To set how far a press welder closes, the fitter turns a collar along each of two threaded rods. The collars move down with the press and land on the fixed head plate.

- Rod: M20 x 1.5, vertical. The datum is its axis.
- Head plate: flat steel, with a 25 mm hole round the rod.
- The cylinder's mounting block stands 25 mm from the axis.
- At the highest setting, 34 mm of thread are left above the collar's underside. A lock collar needs 12 mm of that, and 2 mm more to back off.
- The fitter reaches in through a hand hole of 200 x 170 mm in the machine's side, with a bar just under 6 mm thick, and has little room to swing it.
- Load: 4.7 kN, if one collar lands before the other; up to 250 landings an hour.
- Indoor use, lightly oiled.
- Quantity: 400 a year.

The collar has to land flat, hold its thread and be turned in a tight place. It is a plain ring, turned and tapped from C45 bar and blackened.

Its 44 mm diameter leaves 3 mm to the mounting block. Inside the edge chamfers, it bears on the head plate over π/4 x (42² - 25²) = 895 mm², so even the whole press force gives only 4712 / 895 = 5 N/mm².

The height is 20 mm, which is all that the lock collar leaves of the 34 mm. That makes 13 turns of thread.

Six radial holes take the bar. At 60° apart, a short swing is enough before the bar moves to the next hole; with two holes it would have to swing half a turn. They are 7 mm deep and leave 5 mm of steel before the thread.

CAD program (OpenSCAD, mm):

```openscad
// Stop collar.

$fn = 96;

STOP_SCREW_D = 20;
COLLAR_D = 44;
COLLAR_H = 20;
TOMMY = [6, 7];  // diameter, depth
TOMMY_ANGLES = [0:60:300];
CHAMFER = 1;
eps = 0.01;

module collar() {
    r = COLLAR_D / 2;
    rotate_extrude()
        polygon([
            [0, 0],
            [r - CHAMFER, 0],
            [r, CHAMFER],
            [r, COLLAR_H - CHAMFER],
            [r - CHAMFER, COLLAR_H],
            [0, COLLAR_H]
        ]);
}

module tommy_hole() {
    translate([COLLAR_D / 2 - TOMMY[1], 0, COLLAR_H / 2])
        rotate([0, 90, 0])
            cylinder(d = TOMMY[0], h = TOMMY[1] + eps);
}

difference() {
    collar();
    translate([0, 0, -eps])
        cylinder(d = STOP_SCREW_D, h = COLLAR_H + 2 * eps);
    for (angle = TOMMY_ANGLES)
        rotate([0, 0, angle])
            tommy_hole();
}
```
